- Top plate of a mower deck; carries an 18 kg petrol engine.
- Datum: under the crankshaft, on the centreline. Places are (rearward, right) in mm.
- Side walls: inner faces at ±272. Rear bulkhead: 175.
- Rotor hood: meets the plate at -246, from 60 to 222 right, below an alternator.
- Welded to the plate, both 6 mm thick and on edge: below, a spine on the centreline, from hood to bulkhead; above, the alternator's bracket, 172 to 178 right, from the hood to 131.
- Engine: M8 at (±81, 68) and (±81, 148), sliding ±12 fore and aft.
- Belts and their idler pass ahead of -111, outside 226 right.
- A 6 mm thick lever swings through at (-85, 217), 35 mm long.
- Two 28 mm cable glands hang through at (-128, -203) and (-128, -237).
- M6 screws and studs from above: (-104, -253), (-40, -145), (132, -249), (132, -149), (138, 200), (138, 252), (-83, -68), (95, -68), (-140, 118); and at 166 rearward: -262, -212, -100, 60, 205, 234, 262.
- Belt pull: about 600 N, 106 mm up. Vibration.
- 300 a year.

Sixteen M6 screws and studs come from above, and many have no room for a nut below. That settles the thickness: 6 mm of mild steel holds six turns of M6 thread, and with the spine below and the alternator's bracket above, between which the engine stands, it is stiff enough for a vibrating engine. The plate is laser-cut, then drilled and tapped in a jig. The threads are masked when the welded deck is coated.

It spans the full 544 mm between the walls. A tongue runs forward on the right to the hood and closes the deck under the alternator. Outside the tongue the corner is left open for the belts.

The engine stands on four slots, 9 mm wide and 33 mm long, which give the ±12 mm of slide. The lever gets a 36 x 9 mm window. The glands get two 35 mm holes. These are 34 mm apart and so run into one opening, which is harmless.

CAD program (build123d, mm):

```python
"""Engine plate. Notched for the belts; a tongue runs forward to the hood, under the alternator.

x runs rearward and is 105 under the crankshaft, y runs right from the centreline, and z up from the plate's underside.
"""

from math import acos, asin, cos, degrees, radians, sin, tan
from build123d import *

MEDIUM = 3
PLATE = 4
HEAVY = 6
CLEAR = {4: 4.5, 5: 5.5, 6: 6.6, 8: 9, 10: 11, 12: 13, 16: 16.5}  # clearance holes
WALL_Y, DECK_TOP, DECK_T, DECK_FRONT, DECK_REAR, SKID_Z = 272, 281, 6, -60, 280, 42
END_Y = 222
END_OUT = END_Y + PLATE
SKID_REAR = -86
LID_SCREWS = [(271, y) for y in (-262, -212, -100, 60, 205, 234, 262)]
CLIPS = [(22, -83), (200, -83), (-35, 103)]
CLIP_REACH = 15
ROTOR = (-228, 172)
HOOD_R = 132
CRANK = (105, DECK_TOP + 106)
ENGINE_FEET = [(x, y) for x in (-81, 81) for y in (105, 185)]
ENGINE_Y = -37
ENGINE_SLIDE = 12
ARM_PIVOT = (20, 254)
ARM_GAP = 2
BAY_FLOOR = SKID_Z + 6.5
BAY_REAR = [(SKID_REAR - 2.5, BAY_FLOOR), (SKID_REAR - 2.5, 180.5), (-26, 180.5), (-4, 205), (-4, DECK_TOP - DECK_T)]
GUARD_SCREWS = [(243, 200), (243, 252)]
CASE_X = 105
CASE_Y = -199
CASE_MOUNTS = [(-104, -54), (-40, 54), (132, -50), (132, 50)]
FLOOR_GLANDS = [(-128, -4), (-128, -38)]


def polar(r, angle, about=(0, 0)):
    return about[0] + r * cos(radians(angle)), about[1] + r * sin(radians(angle))


ARM_Y = END_Y - ARM_GAP - HEAVY / 2
CLIP_SCREWS = [(x, y + CLIP_REACH) for x, y in CLIPS]


def outline(*corners):
    """A face through corners (x, y) or (x, y, radius)."""
    points, runs = [Vector(c[0], c[1]) for c in corners], []
    for k, (corner, here) in enumerate(zip(corners, points)):
        if len(corner) < 3:
            runs.append((here, None, here))
            continue
        back, on = (points[k - 1] - here).normalized(), (points[(k + 1) % len(points)] - here).normalized()
        half, r = acos(back.dot(on)) / 2, corner[2]
        runs.append((here + back * (r / tan(half)), here + (back + on).normalized() * (r / sin(half) - r), here + on * (r / tan(half))))
    edges = []
    for (start, middle, end), following in zip(runs, runs[1:] + runs[:1]):
        if middle is not None:
            edges.append(Edge.make_three_point_arc(start, middle, end))
        if (following[0] - end).length > 1e-6:
            edges.append(Edge.make_line(end, following[0]))
    face = Face(Wire(edges))
    return face if face.normal_at().Z > 0 else -face


def on_case(spots):
    return [(CASE_X + x, CASE_Y + y) for x, y in spots]


hood, notch = polar(HOOD_R + MEDIUM, degrees(asin((DECK_TOP - DECK_T - ROTOR[1]) / (HOOD_R + MEDIUM))), ROTOR)[0], BAY_REAR[-1][0] - MEDIUM / 2
with BuildPart() as plate:
    with BuildSketch():
        add(outline((DECK_FRONT, -WALL_Y), (DECK_REAR, -WALL_Y), (DECK_REAR, WALL_Y), (notch, WALL_Y), (notch, END_OUT, 2), (hood + 13, END_OUT), (hood + 13, END_Y), (hood, END_Y), (hood, 60), (DECK_FRONT, 60, 10)))
        with Locations(*[(CRANK[0] + x, ENGINE_Y + y) for x, y in ENGINE_FEET]):
            SlotCenterToCenter(2 * ENGINE_SLIDE, CLEAR[8], mode=Mode.SUBTRACT)
        with Locations((ARM_PIVOT[0], ARM_Y)):  # for the idler arm's lever
            RectangleRounded(36, HEAVY + 3, 2, mode=Mode.SUBTRACT)
        with Locations(*on_case(FLOOR_GLANDS)):
            Circle(17.5, mode=Mode.SUBTRACT)
        with Locations(*on_case(CASE_MOUNTS), *LID_SCREWS, *GUARD_SCREWS, *CLIP_SCREWS):  # M6
            Circle(3, mode=Mode.SUBTRACT)
    extrude(amount=DECK_T)

result = plate.part
```
